One spacer has to serve two places on the cleaning robot, two pieces in each, so 1,200 a year. Both places need 30 mm between faces.

Place one joins a 5 mm plate to the track's outer cover. At the plate there is a 6.6 mm hole and an M6 lock nut 7 mm high behind it. At the cover an M6 screw enters by 11.4 mm. The plate can push with 165 N across the spacer's axis.

Place two carries the rear wiper. At the robot's wall the stack is a 1.6 mm washer, 3 mm of sheet and an M6 nut 4 mm high. At the other end a hand knob's M6 stud enters by 14 mm and is undone often. The blade drags with 20 N per spacer, 93 mm below its axis.

Everything gets wet, and a spanner must hold the part.

A male thread at one end and a female one at the other fit both places. I turn it from 14 mm hexagon bar, so the spanner flats come with the stock. 303 stainless cuts well and resists rust in the wet.

The stud is M6 × 14: it passes the 5 mm plate and the 7 mm lock nut with 2 mm to spare. A relief at its root, 4.4 mm in diameter and 2 mm wide, lets the hexagon's face seat flat. That face carries the bending. 165 N over 30 mm is at most 4.95 N m. Round the plate's 6.6 mm hole the face has an area of 135.5 mm² and, at its corners, a section modulus of 274 mm³, so it takes 4,950 × 135.5 / 274 = 2,450 N of preload to keep the whole joint closed. In the 15.2 mm² neck that is 161 MPa. Hexagon bar of this size comes cold drawn and yields at about 400 MPa, which leaves room for the twist of tightening too.

The hole is threaded 16 mm deep and drilled to 19 mm, so the knob's stud never bottoms.

The part in build123d (millimetres):

```python
"""Standoff."""

import math
from functools import cache
from build123d import *

PITCH = {3: 0.5, 4: 0.7, 5: 0.8, 6: 1, 8: 1.25, 10: 1.5}
TAP_DRILL = {3: 2.5, 4: 3.3, 5: 4.2, 6: 5, 8: 6.8}
STANDOFF_L, STANDOFF_AF, STANDOFF_STUD, STANDOFF_TAP, STANDOFF_RELIEF = 30, 14, 14, 14, (4.4, 2)
X = (1, 0, 0)
Y = (0, 1, 0)
DOWN = (0, 0, -1)


def along(way, x=0, y=0, z=0, turn=0):
    """A place whose z axis points the given way."""
    return Location(Plane((x, y, z), Y if abs(way[0]) == 1 else X, way)) * Rot(0, 0, turn)


def hexagon(across, z=0):
    with BuildSketch(Plane.XY.offset(z)) as sketch:
        RegularPolygon(across / 2, 6, major_radius=False)
    return sketch.sketch


def half_section(points):
    """(radius, z) points, to be revolved about z."""
    with BuildSketch(Plane.XZ) as sketch:
        Polygon(*points, align=None)
    return sketch.sketch


def ring(inner, outer, z0, z1, edge=0):
    """The half section of a ring, its edges broken."""
    a, b, e = inner / 2, outer / 2, edge
    if not edge:
        return half_section([(a, z0), (b, z0), (b, z1), (a, z1)])
    return half_section([(a + e, z0), (b - e, z0), (b, z0 + e), (b, z1 - e), (b - e, z1), (a + e, z1), (a, z1 - e), (a, z0 + e)])


def blind_hole(d, depth, thread=0, thread_depth=0):
    """A drilled hole with its point, running along +z; its thread is plain."""
    mouth = [(thread / 2, 0), (thread / 2, thread_depth), (d / 2, thread_depth)] if thread else [(d / 2, 0)]
    with BuildPart() as hole:
        revolve(half_section([(0, 0), *mouth, (d / 2, depth), (0, depth + 0.3 * d)]), Axis.Z)
    return hole.part


def tapped_depths(m, screw_depth):
    """Thread and drill depth for a screw that enters so far."""
    thread = math.ceil(screw_depth + 2 * PITCH[m])
    return thread, math.ceil(thread + 3 * PITCH[m])


def tapped(m, screw_depth, *places):
    thread, drill = tapped_depths(m, screw_depth)
    cutter = blind_hole(TAP_DRILL[m], drill, m, thread)
    with Locations(*places):
        add(cutter, mode=Mode.SUBTRACT)


@cache
def make_standoff():
    with BuildPart() as standoff:
        extrude(hexagon(STANDOFF_AF), STANDOFF_L)
        revolve(half_section([(0, 0), (3, 0), (3, 0.5 - STANDOFF_STUD), (2.5, -STANDOFF_STUD), (0, -STANDOFF_STUD)]), Axis.Z)  # M6
        revolve(ring(STANDOFF_RELIEF[0], 8, -STANDOFF_RELIEF[1], 0), Axis.Z, mode=Mode.SUBTRACT)
        tapped(6, STANDOFF_TAP, along(DOWN, 0, 0, STANDOFF_L))
    return standoff.part


result = make_standoff()
```
